Under each wing of a survey drone a short link joins the servo's arm to the control flap's horn. Arm and horn are both 2.5 mm thick, lie in one plane and have 2.5 mm eyes 52 mm apart; they swing together through 25 degrees each way, so the link stays parallel to itself. Each joint turns on a bought shoulder screw with a ground shoulder of 2.5 mm, 8 mm long, and a nut that tightens against the shoulder's end. With the flap jammed, the servo loads the link with 68 N in either direction. Play at the joints shows directly as flutter-prone slack in the flap. The link hangs in the open air, in sun and rain, and 200 are needed a year.

Both joints are forks, so that each screw is held on both sides of the arm or horn and can't tilt. The nut should tighten on the screw and not pinch the fork, so the link is 7.6 mm wide, 0.4 mm less than the length of the shoulder. Powder-printed parts can come out 0.3 mm over size, which still leaves 0.1 mm free; in a link of the full 8 mm the nut would then squeeze the fork and stiffen the joint. A 3 mm slot takes the 2.5 mm arm with 0.25 mm to spare on each side. It reaches 8 mm in from the pivot, which gives the swinging arm room.

PA12 from the powder printer suits the two-forked shape and needs no tool. Holes come out of the powder small, so each fork is reamed in line to 2.5 mm. That keeps the slack down.

The eyes are 6 mm across and the bar between them is 5 mm high. Each side of the fork is 2.3 mm thick. At 68 N, the four ligaments at a pivot carry 68 / (4 x 1.75 x 2.3) = 4.2 MPa, and the screw bears on the nylon with 68 / (2 x 2.5 x 2.3) = 5.9 MPa. Both are low.

CAD program (FreeCAD, mm):

```python
"""Pushrod."""

import math

import FreeCAD as App
import Part
from FreeCAD import Vector

HINGE_Y = 36
HORN_BORE = 2.5
SERVO_Y = -16
X = Vector(1, 0, 0)

ROD_L = HINGE_Y - SERVO_Y
FORK_W = 7.6  # the screw's shoulder is 8 long, so its nut clears a fork printed 0.3 over size

# the round ends run into the flats of the rod at this distance from their centres
r, h = 3, 5 / 2
dy = math.sqrt(r**2 - h**2)
x0 = -FORK_W / 2

a = Vector(x0, dy, -h)
b = Vector(x0, ROD_L - dy, -h)
c = Vector(x0, ROD_L - dy, h)
d = Vector(x0, dy, h)
profile = Part.Wire([
    Part.LineSegment(a, b).toShape(),
    Part.Arc(b, Vector(x0, ROD_L + r, 0), c).toShape(),
    Part.LineSegment(c, d).toShape(),
    Part.Arc(d, Vector(x0, -r, 0), a).toShape(),
])
p = Part.Face(profile).extrude(X * FORK_W)

for y in (0, ROD_L):
    p = p.cut(Part.makeBox(3, 16, 8, Vector(-1.5, y - 8, -4)))
    p = p.cut(Part.makeCylinder(HORN_BORE / 2, 2 * FORK_W, Vector(-FORK_W, y, 0), X))

result = p
Part.show(result)
```
